Welding wire on a cart's feeder needs shelter from grinding dust. A fixed back half is already there; this is the removable front half.

- Datum: the spool's axis and the seam plane between the halves.
- The spool is 300 mm across and reaches 63 mm in front of the seam. A 70 mm hand nut reaches 78 mm.
- A fixed shaft ends 81.6 mm in front of the seam, with an M8 thread for a knob.
- The back half's rim stands 10 mm past the seam. It is 317 mm across, with a square corner reaching 158.6 mm toward the wire drive, from 67 to 157 mm below the axis. On top it has a ridge 53 mm wide, reaching 178.6 mm above the axis.
- The wire is wound up to 284 mm across, from 35 mm behind the seam to 58 mm in front. It leaves from the bottom of the spool toward the drive's inlet guide, 361 mm from the axis, 112 mm below it and 66 mm in front of the seam. The cover must come off with the wire threaded.
- Removed by hand at each spool change.
- 300 a year.

At 300 a year a large, shallow shell suits thermoforming: one simple mould, where injection would need a costly tool. I use ABS, 2.4 mm thick as formed. Walls have 3° of draft and the front edge a 12 mm radius, so that the sheet releases and does not thin too far at the corner.

The shell is 324 mm across and 84 mm deep. Its centre lands on the end of the shaft, and one 9 mm hole takes the knob's stud, so a single knob holds the cover. The rim laps over the back half. A square nose and a ridge follow those of the back half and stop the cover from turning. The ridge runs straight to 12 mm in front of the seam, 2 mm past the back half's rim, and clears that half's ridge by about 0.5 mm. If it sloped from 10 mm, only about 0.1 mm would be left, less than forming can hold.

The nose has a second job. It puts a flat wall across the wire's path, where the round drum would curve away. A slot in that wall runs out to the rim, so the cover lifts off over the threaded wire. The wire crosses the wall 129 mm below the axis from a full spool and about 100 mm from an empty one, and wanders from 8 to 61 mm in front of the seam. So the slot is 36 mm wide, from 97 to 133 mm below the axis, with a square end 63 mm in front of the seam, its corners rounded 2 mm against cracks. An 18 mm slot at the inlet guide's height would span only 103 to 121 mm, and the wire would saw into the ABS and carry chips into the drive. The wire would do the same to the back half's rim, which it passes as little as 6 mm in front of the seam. I ask that half's designer for a notch in the rim behind the slot, 36 mm wide and 7 mm deep. Some dust can enter there. Three steps of 1.5 mm stiffen the front face.

The part in build123d (millimetres):

```python
"""Outer spool cover."""

import math
from dataclasses import dataclass
from build123d import *

UP = (Align.CENTER, Align.CENTER, Align.MIN)
CUT = Mode.SUBTRACT
PITCH = {2: 0.4, 2.5: 0.45, 3: 0.5, 4: 0.7, 5: 0.8, 6: 1, 8: 1.25, 10: 1.5, 12: 1.75, 16: 1.5, 20: 1.5}
CLEAR = {2: 2.2, 2.5: 2.9, 3: 3.4, 4: 4.5, 5: 5.5, 6: 6.6, 8: 9, 10: 11, 12: 13}
POINT = 140


def both(v):
    return (-v, v)


def facing(point, way):
    """A place at point whose z runs along way."""
    return Plane(point, x_dir=(0, 1, 0) if abs(way[0]) > 0.999 else (1, 0, 0) if way[0] == 0 else (0, 0, 1), z_dir=way).location


@dataclass
class Holes:
    """Like holes: their mouths, the way out of the metal, diameter and depth at full diameter."""
    mouths: list
    out: tuple
    d: float
    depth: float
    through: bool = False
    tap: float = 0  # length of thread
    ream: bool = False
    counterbore: tuple = None  # diameter, depth
    countersink: float = 0
    point: float = POINT
    fine: float = 0  # pitch, where it isn't the usual one

    @property
    def pitch(self):
        return self.fine or PITCH[self.d]

    @property
    def drill(self):
        return self.d - self.pitch if self.tap else self.d

    def seats(self, above=0):
        """Where a screw's head bears: in the counterbore, or so far above the mouth."""
        return [facing(m, self.out) * Pos(0, 0, above - (self.counterbore[1] if self.counterbore else 0)) for m in self.mouths]

    def threads(self):
        return [{"male": False, "d": self.d, "pitch": PITCH[self.d], "from": list(m), "to": list(Vector(m) - Vector(self.out) * self.tap)} for m in self.mouths]


def from_top(z, spots, d, depth, **kind):
    return Holes([(x, y, z) for x, y in spots], (0, 0, 1), d, depth, **kind)


def drill(*patterns):
    """Cuts hole patterns into the piece that is being built."""
    for h in patterns:
        r = h.drill / 2
        side = [(h.d / 2, 0)]
        if h.counterbore:
            side = [(h.counterbore[0] / 2, 0), (h.counterbore[0] / 2, -h.counterbore[1]), (h.d / 2, -h.counterbore[1])]
        if h.countersink:
            side = [(h.countersink / 2 + 0.5, 0.5), (h.d / 2, (h.d - h.countersink) / 2)]
        if h.through:
            side += [(h.d / 2, -h.depth), (0, -h.depth)]
        else:
            side += [(h.d / 2, -h.tap), (r, -h.tap)] * bool(h.tap) + [(r, -h.depth), (0, -h.depth - r / math.tan(math.radians(h.point / 2)))]
        tool = Solid.revolve(Face(Wire.make_polygon([(x, 0, z) for x, z in [(0, side[0][1]), *side]])), 360, Axis.Z)
        add([tool.moved(facing(m, h.out)) for m in h.mouths], mode=CUT)


def outline(points, plane=Plane.XY, radius=0):
    """A flat outline whose normal is its plane's; a corner (u, v, r) has a radius of its own."""
    if sum(a[0] * b[1] - a[1] * b[0] for a, b in zip(points, [*points[1:], points[0]])) < 0:
        points = points[::-1]
    face = Face(Wire.make_polygon([p[:2] for p in points]))
    for p in points:
        if r := p[2] if len(p) > 2 else radius:
            face = face.fillet_2d(r, [face.vertices().sort_by_distance((*p[:2], 0))[0]])
    return plane * face


def oblong(us, vs):
    return [(us[0], vs[0]), (us[1], vs[0]), (us[1], vs[1]), (us[0], vs[1])]


FRAME_Y = (-255, 182)
CHASSIS_T = 2
STAND_T = 6
STAND_X = -80
EURO_HOLE = (48, FRAME_Y[0] - CHASSIS_T / 2, 1158)
EURO_FLANGE = (62, 3)
EURO_AT = (EURO_HOLE[0], EURO_HOLE[1] - EURO_FLANGE[1], EURO_HOLE[2])
SPOOL_AT = Plane((STAND_X + STAND_T, 278, 1270), x_dir=(0, 1, 0), z_dir=(1, 0, 0)).location  # the spool's axis on the feeder, 56 behind the seam; the cover's own z = 0 is the seam
COVER_D, COVER_SEAM, COVER_W, COVER_T, COVER_DRAFT = 324, 56, 140, 2.4, 3
COVER_RINGS, COVER_STEP, COVER_EDGE, COVER_TRIM = (262, 216, 160), 1.5, 12, 0.3
COVER_LAP = 10
RIDGE_STRAIGHT = COVER_LAP + 2  # the ridge slopes only past the back half's rim, and so clears that half's ridge by 0.5
NOSE_TOP, NOSE_STEP, RIDGE = -64, 13.5, (60, 20, 50)  # the nose stands back from the drum's face; the ridge on top: width, height, length


def cover_body(depth, inset, nose, rings=(), shrink=0, blends=(2, 4.4)):
    """A cover half as a solid, less inset all round: z = 0 at its rim, its nose for the wire toward (nose, -1)."""
    less = inset + shrink
    r, high = COVER_D / 2 - less, depth - inset - COVER_STEP * len(rings)
    plans = ((Face(Wire.make_circle(r)), high, COVER_EDGE), (outline(oblong((nose * 10, nose * r), (2 - r, NOSE_TOP - less)), radius=16 - less), high - NOSE_STEP, 5))
    wide, tall, length = RIDGE
    slope = math.tan(math.radians(COVER_DRAFT))
    with BuildPart() as body:
        for plan, top, edge in plans:
            with BuildPart():
                extrude(plan, top, dir=(0, 0, 1))
                draft(faces().filter_by(Plane.XY, reverse=True), Plane.XY, COVER_DRAFT)
                fillet(faces().sort_by(Axis.Z)[-1].edges(), edge - inset)
        fillet([e for e in body.edges(Select.NEW) if e.center().Z > 1], blends[inset > 0])  # where the nose meets the drum: outside, inside
        loft([outline(oblong(both(wide / 2 - less - z * slope), (r - 30, r + up - z * slope)), Plane.XY.offset(z), 9 - less) for z, up in ((0, tall), (RIDGE_STRAIGHT - inset / 3, tall), (length - inset / 3, -4))], ruled=True)
        for k, d in enumerate(rings):
            with Locations((0, 0, high + k * COVER_STEP)):
                Cone(d / 2 - inset / 4, d / 2 - inset / 4 - 2 * COVER_STEP, COVER_STEP, align=UP)
    return body.part


OUTER_COVER = dict(depth=COVER_W - COVER_SEAM, nose=-1, rings=COVER_RINGS, blends=(3, 4.2))
WIRE_OUT, WIRE_SLOT = (-COVER_D / 2, EURO_AT[2] - SPOOL_AT.position.Z, 50), (21, 15, 13)  # the slot reaches so far below, above and in front of that point, and is open to the rim: the cover comes off with the wire threaded
OUTER_COVER_HOLES = [from_top(OUTER_COVER["depth"], [(0, 0)], CLEAR[8], 4, through=True)]
shape = OUTER_COVER
holes = OUTER_COVER_HOLES
slot = True

skin, room = cover_body(inset=0, **shape), cover_body(inset=COVER_T, **shape)
with BuildPart() as cover:
    add(skin)
    add(room, mode=CUT)
    split(bisect_by=Plane.XY.offset(COVER_TRIM), keep=Keep.TOP)
    drill(*holes)
    if slot:
        (x, y, z), (below, above, front) = WIRE_OUT, WIRE_SLOT
        extrude(outline([(y - below, 0), (y + above, 0), (y + above, z + front, 2), (y - below, z + front, 2)], Plane.YZ.offset(x)), 8, dir=(1, 0, 0), mode=CUT)

result = cover.part
```
